Supply hoses on the carriage are held by a clamp that the operator sets by hand in height and direction. I need the piece that joins that clamp to its post.

The post is vertical, 22 mm plus paint. The clamp sits on a horizontal 20 mm steel pin that must cross the post's direction at a right angle. Between the pin's collar and its circlip there is 32.1 mm for your piece. Post and pin are each locked and released separately, without tools; we stock hand levers with an M6 x 30 screw.

The hoses run 45 mm to the side of the post's axis and pull with up to 50 N, and the setting must not slip. It works in damp halls, near sparks. One per machine, so 400 a year.

Two separate settings need two separate clamps, so the block has two crossed bores, each with its own 2 mm slit and M6 lever. It is 32 mm deep to fit between collar and circlip, 30 mm wide and 80 mm long, milled from 6061 and anodised.

The post's bore is 22.2 mm, to pass the paint; the pin's is 20 mm. Their axes are 27 mm apart, which leaves 5.9 mm of metal between the bores. The slits run to opposite ends, so closing one hardly moves the other. Each screw passes a clear hole in one half and a thread in the other. They cross just beyond the bores: 16.5 mm from the post's axis and 21 mm from the pin's.

The hoses try to turn the block round the post with 50 × 45 = 2.3 N m. A lever pulled to 2.5 kN at a friction of 0.15 holds about 2,500 × 0.15 × 22 = 8 N m, still to be tested on painted posts.

The part in OpenSCAD (millimetres):

```openscad
// Anchor block, lying down: the post runs along x, with -x upward on the machine, and the pin runs along y through the origin.

$fn = 96;
eps = 0.01;

SCREW = 6;
CLEAR = 6.6;
LEAD_IN = 0.4;
PIVOT_DROP = 27;
BLOCK_SIZE = [30, 32];
BLOCK_UNDER = 30;
SLIT = 2;
EAR_SCREW = 21;
TOP_SCREW = 6.5;
PIVOT_D = 20;
ANCHOR_TOP = 50;
POST_BORE = 25.4 * 7 / 8;  // leaves room for the post's powder coat

bar = POST_BORE;
top = ANCHOR_TOP;
corner = 1;
hand = -1;

w = BLOCK_SIZE[0] / 2;
d = BLOCK_SIZE[1] / 2;

// Holes start at the origin and run along +z.
module drilled(d, depth) {
    translate([0, 0, -eps])
        cylinder(d = d, h = depth + 2 * eps);
}

module reamed(d, depth, mouth = LEAD_IN) {
    rotate_extrude()
        polygon([
            [0, -eps],
            [d / 2 + mouth, -eps],
            [d / 2 + mouth, 0],
            [d / 2, mouth],
            [d / 2, depth + eps],
            [0, depth + eps]
        ]);
}

module block() {
    rotate([90, 0, 0])
        linear_extrude(2 * d, center = true)
            polygon([
                [-w, -BLOCK_UNDER],
                [w, -BLOCK_UNDER],
                [w, top - corner],
                [w - corner, top],
                [corner - w, top],
                [-w, top - corner]
            ]);
}

difference() {
    block();

    // post bore and pivot pin bore
    translate([-w, 0, PIVOT_DROP]) rotate([0, 90, 0]) reamed(bar, 2 * w);
    translate([0, -d, 0]) rotate([-90, 0, 0]) reamed(PIVOT_D, 2 * d);

    // clamping slits
    translate([-w - eps, -SLIT / 2, PIVOT_DROP])
        cube([2 * w + 2 * eps, SLIT, top]);
    translate([-SLIT / 2, -d - eps, -BLOCK_UNDER - eps])
        cube([SLIT, 2 * d + 2 * eps, BLOCK_UNDER + eps]);

    // top clamp screw: clearance, then thread
    translate([0, d, top - TOP_SCREW]) rotate([90, 0, 0]) drilled(CLEAR, d);
    translate([0, -d, top - TOP_SCREW]) rotate([-90, 0, 0]) drilled(SCREW, d);

    // ear clamp screw: clearance, then thread
    translate([hand * w, 0, -EAR_SCREW]) rotate([0, -90 * hand, 0]) drilled(CLEAR, w);
    translate([-hand * w, 0, -EAR_SCREW]) rotate([0, 90 * hand, 0]) drilled(SCREW, w);
}
```
